Water jets must not get under the electronics cover of an air regulator (IP65), and this seal closes its joint with the metal deck. It lies in a groove 1.8 mm wide and 2.2 deep, and a tongue on the cover, 1.4 mm wide, enters by 1 mm when four M3 screws pull the cover down. The groove's centre line is a cross with equal arms, 46.4 mm from end to end and 33.4 mm wide, with radii of 2.2 mm at the outer corners and 3.8 mm at the inner ones, except 1.8 mm at the rear left. One is needed per regulator, 10,000 a year, for halls at 10 to 45 °C.

With the tongue home, 1.2 mm of height is left in the groove. A seal 1.5 mm high is squeezed by 20%, enough to follow small waves in the cover's rim without needing much screw force.

Rubber changes its shape but not its volume. At 1.2 mm wide the section is 1.8 mm², and the room is 1.8 × 1.2 = 2.16 mm², so the seal can spread and the tongue still reaches its depth.

A cord cut to length would leave a joint to leak and would lift at the tight corners. The seal is therefore pressed as one closed loop of NBR in a two-part mould, already in the groove's outline. Its odd rear-left corner shows which way it lies.

The model, in build123d:

```python
"""Cover seal."""

from build123d import *

COVER = 50
COVER_R = 4.5
COVER_WALL = 2.5
COVER_PITCH = 41
SEAL_W = 1.2
SEAL_H = 1.5
TONGUE_W = 1.4
ODD_CORNER_R = 2.5  # one corner of the tongue differs, so that the cover goes on one way only
CUT = Mode.SUBTRACT


def cover_room(grow=0):
    """The outline of the room in the cover, at its rim."""
    wall, tube = COVER / 2 - COVER_WALL + grow, COVER_PITCH / 2 - COVER_R + grow
    with BuildSketch() as room:
        RectangleRounded(2 * wall, 2 * tube, 1.5 + grow)
        RectangleRounded(2 * tube, 2 * wall, 1.5 + grow)
        fillet([v for v in room.vertices() if abs(v.X + v.Y) < 0.01 and v.X < 0], ODD_CORNER_R - grow)
        fillet([v for v in room.vertices() if abs(abs(v.X) - abs(v.Y)) < 0.01], COVER_R - grow)
    return room.sketch


def seal_track(width):
    with BuildSketch() as track:
        add(cover_room((TONGUE_W + width) / 2))
        add(cover_room((TONGUE_W - width) / 2), mode=CUT)
    return track.sketch


with BuildPart() as seal:
    with BuildSketch():
        add(seal_track(SEAL_W))
    extrude(amount=SEAL_H)

result = seal.part
```
